Four of these link the hub of a small indoor quadcopter to its rotor pods. Distances are radii from the craft's centre.

- Hub seat: stop at 15 mm, mouth at 31 mm. Pod seat: mouth at 82 mm, stop at 93 mm.
- Both seats are 3.6 mm square, with crush ribs 3.41 mm apart.
- A vertical 1.7 mm screw pins each end: at 19 mm from above, ending at mid-height, and at 89 mm from below, ending 0.2 mm above mid-height.
- Two 0.8 mm motor leads must run from end to end, past both screws.
- Load: 0.5 N of lift at 115 mm, and 6 mN m of rotor torque about the vertical. Landings load it harder.
- As light as possible; 40,000 a year.

The leads decide the section: they need a hollow arm, and the seats set its outside at 3.5 mm square. A 0.4 mm wall leaves a 2.7 mm bore. Above the outer screw's end that gives 1.15 mm for a 0.8 mm lead.

Precision-drawn 6063-T6 tube comes in this form, so the shop only saws it to 78 mm, drills it, clears the burrs from its ends and bore, where they would cut the leads, and anodises it clear. It weighs 4.96 mm² × 78 mm × 2.7 mg/mm³ = 1.0 g.

Lift bends it most at the hub's mouth: 0.5 N × 84 mm / 4.6 mm³ = 9 MPa, far below yield. A hard landing on one foot can still bend it, which is the price of so slim an arm.

The cross holes are 4 mm from each end, where the seats surround them. At 1.75 mm they fit the screw's shank closely, so the arm can't shift.

The part in CadQuery (millimetres):

```python
"""Arm. x runs outward from its inner end, which lies 15 mm from the craft's centre."""

import cadquery as cq

ARM_SIDE, ARM_WALL, ARM_L = 3.5, 0.4, 78
ARM_HOLE_IN, ARM_HOLE_D = 4, 1.75  # from each end; the screw's shank fills it
ARM_BORE = ARM_SIDE - 2 * ARM_WALL

arm = (
    cq.Workplane("YZ")
    .rect(ARM_SIDE, ARM_SIDE)
    .rect(ARM_BORE, ARM_BORE)
    .extrude(ARM_L)
)
holes = (
    cq.Workplane("XY")
    .pushPoints([(ARM_HOLE_IN, 0), (ARM_L - ARM_HOLE_IN, 0)])
    .circle(ARM_HOLE_D / 2)
    .extrude(ARM_SIDE, both=True)
)

result = arm.cut(holes)
```
